- Holds a satellite receiver with compass high under a drone's plastic canopy, at the nose, away from the power leads.
- Datum: the battery deck's top, z = 0; y from the craft's centre, nose toward −y.
- Receiver: 50 mm across, 15 high, 32 g, taped down, centred at y = −94.
- Canopy: its inside is 94 mm up above the receiver.
- Packs: their front ends are at y = −100 and their tops 63.5 mm up. They are lifted 3 mm and slid out sideways with this part in place.
- Fixing: two M3 screws at (±11, −123.5), which also hold a small lamp board on top.
- Rotors shake it at 58 Hz in hover and 80 at full speed, and their two blades at twice that, 116 and 160. It must not resonate, and must not disturb a compass.
- 300 a year.

The receiver belongs above the packs' front ends, but the screws are ahead of them. A Z of sheet joins the two: an 18 mm foot, an upright at y = −110.5, and a shelf reaching 38 mm back over the packs. It is laser cut 36 mm wide from 5 mm sheet, bent twice, trimmed and drilled at the foot, and anodised. Aluminium doesn't pull a compass.

The shelf's top is 73 mm up. Its underside clears the packs by 4.5 mm, enough to lift them 3 mm and slide them, and the receiver stays about 6 mm below the canopy.

Vibration sets the thickness. At 3 mm the upright gives 3 × 70,000 × 81 / 72³ = 46 N/mm, or about 155 Hz under some 48 g; the foot's flex brings that to about 125. The receiver sits behind the upright and above it, so it tips as it sways; that counts like 67 g instead of 48, and leaves about 106. In 2 mm sheet the same sums give 90, 73 and about 61 Hz, among the rotors' speeds.

Nor will 3 mm do: 106 Hz is within a tenth of the blades' 116 in hover, and the bracket would resonate there. So the sheet is 5 mm thick. That gives 3 × 70,000 × 375 / 72³ = 211 N/mm, and under some 58 g the same sums give 300, 245 and about 210 Hz, above the blades' 160 at full speed.

The sheet is ordered soft, as 5052-O, which bends to 5 mm inside without cracking. The upright's front face is at y = −113, so that the lamp board lies flat ahead of the bend. The board sits 2 mm higher than on 3 mm sheet, and its M3 × 16 screws still pass right through their nuts. The foot is too short for the die that 5 mm sheet needs: bend it 30 mm long, then trim it back to y = −128.5 and drill the holes.

The deck's own give is not in these sums, so tap the first bracket in place and measure its note. A deck that tips by a thousandth of a radian under 1 N m would bring it down to about 160 Hz. If the note is below 180, the deck must be stiffened under the foot.

The model, in OpenSCAD:

```openscad
// Receiver bracket. A Z of sheet; its origin is under the middle of the web.

$fn = 96;
eps = 0.01;

CLEAR = 3.4;  // clearance hole, M3

// 5 thick, to stay above the blades' 160 Hz; the foot is bent 30 long, then trimmed and drilled
MAST_W = 36;
MAST_T = 5;
MAST_Y = -110.5;
MAST_FOOT = 18;
MAST_H = 73;
MAST_TOP = 38;
MAST_SCREW = [11, -123.5];

MAST_HOLES = [MAST_SCREW, [-MAST_SCREW[0], MAST_SCREW[1]]];

half = MAST_T / 2;
inner = MAST_T;           // bend radii
outer = inner + MAST_T;

function arc(c, r, from, to, n = $fn / 4) =
    [for (i = [0:n]) let (a = from + (to - from) * i / n) c + r * [cos(a), sin(a)]];

// Upright cylinders of diameter d from z0 to z1.
module pins(points, d, z0, z1) {
    for (p = points)
        translate([p[0], p[1], z0])
            cylinder(d = d, h = z1 - z0);
}

// The bent sheet from the side: y to the right, z up.
module profile() {
    low = [half - outer, outer];
    high = [outer - half, MAST_H - outer];
    polygon(concat(
        [[-MAST_FOOT, 0]],
        arc(low, outer, -90, 0),
        arc(high, inner, 180, 90),
        [[MAST_TOP, MAST_H - MAST_T], [MAST_TOP, MAST_H]],
        arc(high, outer, 90, 180),
        arc(low, inner, 0, -90),
        [[-MAST_FOOT, MAST_T]]
    ));
}

module bracket() {
    difference() {
        rotate([90, 0, 90])
            linear_extrude(MAST_W, center = true)
                profile();
        pins([for (p = MAST_HOLES) [p[0], p[1] - MAST_Y]], CLEAR, -eps, MAST_T + eps);
    }
}

bracket();
```
